Design the piece that joins a server rail's channel to its right front end block.

- Datums: the rail's front face and the channel's outer face.
- Channel: 38 mm high, with tapped M3 holes 30.5 mm back and 13 mm above and below centre. The joint must have no play.
- Where the piece passes the post, 6 to 16 mm behind the rail's front face, only 1.52 mm is free outboard of the channel.
- Block: two M5 screws 31.75 mm apart, 9.1 mm outboard, with 6.7 mm spigots. A 6 x 4 mm lug passes forward, 7.8 mm above centre and 7.7 mm outboard. A 6 mm wide button at mid-height moves inboard to 11.8 mm from the channel's face.
- Reversed end for end on the same screws, the piece must also bolt behind a two-post upright's front flange, with three M6 screws at 15.875 mm pitch, 9.1 mm outboard.
- Load: 117 N down in normal use, 440 N when reversed.
- Height limit 44.45 mm; 200,000 a year.

Two uses on the same screws lead to a plate with a flange at each end. The sheet is 1.52 mm DC01, which fills the free space outboard of the channel. Countersunk M3 heads lie flush and centre the bracket without play.

The front flange has holes for the block's spigots, an opening 0.2 mm clear round the lug, and a notch for the button. The second flange, 49 mm from the front, has three 7 mm holes. Its edge is folded into a return lip, which stiffens it and stands clear of the holes.

When reversed, the second flange sits 18.5 mm from the screws. The 440 N then loads each M3 screw with about 380 N in shear, or 76 MPa.

The plate also has a tapered upper edge and an arched tongue in a window, 6 mm wide and 1.8 mm high. The part is stamped, tumbled and zinc plated.

The part in FreeCAD (millimetres):

```python
"""Right front bracket. hand = 1 has the opening for the strike (the block's lug) and the tapered edge at +y, hand = -1 is its mirror image.

With hand = 1, x runs back from the rail's front face, y up from the channel's centre and z outboard.
The channel's outer face is not z = 0 but z = CHANNEL_TOP, 5.73.
"""

import math

import FreeCAD as App
import Part
from FreeCAD import Vector

RACK_PITCH, RACK_SPAN = 15.875, 465.1
RACK_HOLES = (-RACK_PITCH, 0, RACK_PITCH)
PEG_HOLES = (-RACK_PITCH, RACK_PITCH)
T, BRACKET_T, R = 1.21, 1.52, 1  # sheet of the channel, sheet of this bracket, inside radius of the bends
GAP, FIT = 0.2, 0.1  # play a side; FIT only enters the channel's level here
BEND, BRACKET_BEND = T + R, BRACKET_T + R
CHANNEL_Z = T + FIT
CHANNEL_TOP = CHANNEL_Z + 2 * BEND
SERVER_W, SERVER_Z = 434, -0.75  # the server's width, and the nominal level of its side wall
AXIS_Z = SERVER_Z + (RACK_SPAN - SERVER_W) / 2  # the rack's hole column
FLANGE_W, FLANGE_H, FLANGE_R = 43.4, 6, 2  # the height counts from the hole column
FLANGE_HOLE = 7  # for rack screws of M6, 12-24, M5 or 10-32
ROOT_W, WING_Z = 36, 9.8  # WING_Z is the lower edge of the second flange's free end; ROOT_W drops out, as the front flange is full width at its bend
STRIKE_Y = 7.8
STRIKE_Z = -1.4
STRIKE_W = 6
STRIKE_H = 4
STROKE = 2.3
BUTTON_W = 6
HEAD_LOW = 5
NOTCH_PLAY = 0.5  # round the button's head
FRONT_L, RETURN_W = 49, 5.5
RETURN_Z = AXIS_Z + 8
TAPER_X, TAPER_Y, NOTCH_Y = (26, 43.5), 16.5, 11
SCREW_X = 30.5
SCREW_Y = 13
SCREW_HOLE, SCREW_SINK = 3.8, 6  # the countersunk heads lie flush and leave the bracket no play
TONGUE_X, TONGUE_END, TONGUE_W, TONGUE_RISE, SLIT, TONGUE_WINDOW = 21, 37, 6, 1.8, 1.6, 18


def bent(line, t, r):
    """Section of a sheet along its middle line, with the inside radius r at each corner."""
    normals = [Vector(y0 - y1, x1 - x0, 0).normalize() for (x0, y0), (x1, y1) in zip(line, line[1:])]
    left, right = [], []
    for i, (x, y) in enumerate(line):
        a, b = normals[max(i - 1, 0)], normals[min(i, len(normals) - 1)]
        side = (a + b) * (t / 2 / (1 + a.dot(b)))
        left_r, right_r = ((r,), (r + t,)) if 0 < i < len(line) - 1 else ((), ())
        if a.cross(b).z < 0:  # a right turn has its inside on the right
            left_r, right_r = right_r, left_r
        left.append((x + side.x, y + side.y, *left_r))
        right.append((x - side.x, y - side.y, *right_r))
    return rounded(left + right[::-1])


def rounded(corners):
    """Outline through corners (x, y) or (x, y, radius)."""
    points = [Vector(c[0], c[1], 0) for c in corners]
    bends = []
    for i, (c, p) in enumerate(zip(corners, points)):
        r = c[2] if len(c) == 3 else 0
        u = (p - points[i - 1]).normalize()
        v = (points[(i + 1) % len(points)] - p).normalize()
        half = u.getAngle(v) / 2
        setback = r * math.tan(half)
        middle = p + (v - u).normalize() * (r / math.cos(half) - r) if r else p
        bends.append((r, p - u * setback, middle, p + v * setback))
    edges = []
    for (r, start, middle, end), following in zip(bends, bends[1:] + bends[:1]):
        if r:
            edges.append(Part.Arc(start, middle, end).toShape())
        edges.append(Part.LineSegment(end, following[1]).toShape())
    return Part.Face(Part.Wire(edges))


def on_xz(face, y):
    """Face drawn in x and y, stood up into x and z at the given y."""
    return face.rotated(Vector(0, 0, 0), Vector(1, 0, 0), 90).translated(Vector(0, y, 0))


def on_yz(face):
    """Face drawn in x and y, turned into y and z."""
    return face.rotated(Vector(0, 0, 0), Vector(1, 1, 1), 120)


def flange_outline(notch):
    """Corners (y, z) of a flange above its bend; the notch takes the head of a release button."""
    top, low, n = AXIS_Z + FLANGE_H, AXIS_Z + HEAD_LOW - STROKE - NOTCH_PLAY, BUTTON_W / 2 + NOTCH_PLAY
    half = [(ROOT_W / 2, WING_Z, 0.8), (FLANGE_W / 2, WING_Z, 1), (FLANGE_W / 2, top, FLANGE_R)]
    half += [(n, top, 0.8), (n, low, 0.8)] if notch else []
    return [(-y, z, r) for y, z, r in half] + half[::-1]


def flange(z, outline, holes, t):
    """A post flange at x = 0, bent up from a web that lies on the level z and runs on along +x."""
    near, far, bend = outline[0][0], outline[-1][0], t + R
    s = math.sqrt(0.5)
    outer = [Vector(bend, far, z), Vector(bend - bend * s, far, z + bend - bend * s), Vector(0, far, z + bend)]
    inner = [Vector(t, far, z + bend), Vector(bend - R * s, far, z + bend - R * s), Vector(bend, far, z + t)]
    section = Part.Wire([
        Part.Arc(*outer).toShape(),
        Part.LineSegment(outer[2], inner[0]).toShape(),
        Part.Arc(*inner).toShape(),
        Part.LineSegment(inner[2], outer[0]).toShape(),
    ])
    root = Part.Face(section).extrude(Vector(0, near - far, 0))
    plate = on_yz(rounded([(near, z + bend), *outline, (far, z + bend)])).extrude(Vector(t, 0, 0))
    for y in holes:
        plate = plate.cut(Part.makeCylinder(FLANGE_HOLE / 2, t, Vector(0, y, AXIS_Z), Vector(1, 0, 0)))
    return root.fuse(plate)


BLOCK_FLANGE = flange_outline(notch=True)
FRONT_FLANGE = [(-FLANGE_W / 2, WING_Z), *BLOCK_FLANGE[2:-2], (FLANGE_W / 2, WING_Z)]
SECOND_FLANGE = [(-NOTCH_Y, WING_Z, 0.8), (-FLANGE_W / 2, WING_Z, 1), (-FLANGE_W / 2, RETURN_Z - BRACKET_BEND), (FLANGE_W / 2, RETURN_Z - BRACKET_BEND)]
FRONT_PLATE = [(BRACKET_BEND, -FLANGE_W / 2), (FRONT_L - BRACKET_BEND, -FLANGE_W / 2), (FRONT_L - BRACKET_BEND, NOTCH_Y), (TAPER_X[1], NOTCH_Y, 0.8),
               (TAPER_X[1], TAPER_Y, 1), (TAPER_X[0], FLANGE_W / 2, 10), (BRACKET_BEND, FLANGE_W / 2)]
TONGUE_LINE = [(TONGUE_X, 0), (TONGUE_X + 2.5, 0), (TONGUE_X + 8, TONGUE_RISE), (TONGUE_END, 0.3)]
hand = 1

t = BRACKET_T
x0, x1, w = TONGUE_X, TONGUE_X + TONGUE_WINDOW, TONGUE_W / 2 + SLIT
window = rounded([(x0, -w, 0.7), (x1, -w, 0.7), (x1, w, 0.7), (x0, w, 0.7)]).extrude(Vector(0, 0, t))
bracket = rounded(FRONT_PLATE).extrude(Vector(0, 0, t)).cut(window).translated(Vector(0, 0, CHANNEL_TOP))
for y in (-SCREW_Y, SCREW_Y):
    hole = Part.makeCylinder(SCREW_HOLE / 2, t, Vector(SCREW_X, y, CHANNEL_TOP))
    sink = Part.makeCone(SCREW_SINK / 2, 0, SCREW_SINK / 2, Vector(SCREW_X, y, CHANNEL_TOP + t), Vector(0, 0, -1))
    bracket = bracket.cut(hole).cut(sink)

# arched tongue
tongue = on_xz(bent(TONGUE_LINE, t, R), -TONGUE_W / 2).extrude(Vector(0, TONGUE_W, 0))
bracket = bracket.fuse(tongue.translated(Vector(0, 0, CHANNEL_TOP + t / 2)))

w, h = STRIKE_W / 2 + GAP, STRIKE_H / 2 + GAP
strike = on_yz(rounded([(-w, -h, 0.8), (w, -h, 0.8), (w, h, 0.8), (-w, h, 0.8)])).extrude(Vector(t, 0, 0))
strike = strike.translated(Vector(0, STRIKE_Y, AXIS_Z + STRIKE_Z))
bracket = bracket.fuse(flange(CHANNEL_TOP, FRONT_FLANGE, PEG_HOLES, t)).cut(strike)

second = flange(CHANNEL_TOP, SECOND_FLANGE, RACK_HOLES, t)
bracket = bracket.fuse(second.rotated(Vector(0, 0, 0), Vector(0, 0, 1), 180).translated(Vector(FRONT_L, 0, 0)))

# return lip of the second flange
lip_line = [(FRONT_L - t / 2, RETURN_Z - BRACKET_BEND - 1), (FRONT_L - t / 2, RETURN_Z - t / 2), (FRONT_L - RETURN_W, RETURN_Z - t / 2)]
lip = on_xz(bent(lip_line, t, R), -FLANGE_W / 2).extrude(Vector(0, FLANGE_W, 0))
bracket = bracket.fuse(lip).removeSplitter()

result = bracket if hand > 0 else bracket.mirror(Vector(0, 0, 0), Vector(0, 1, 0))
Part.show(result)
```
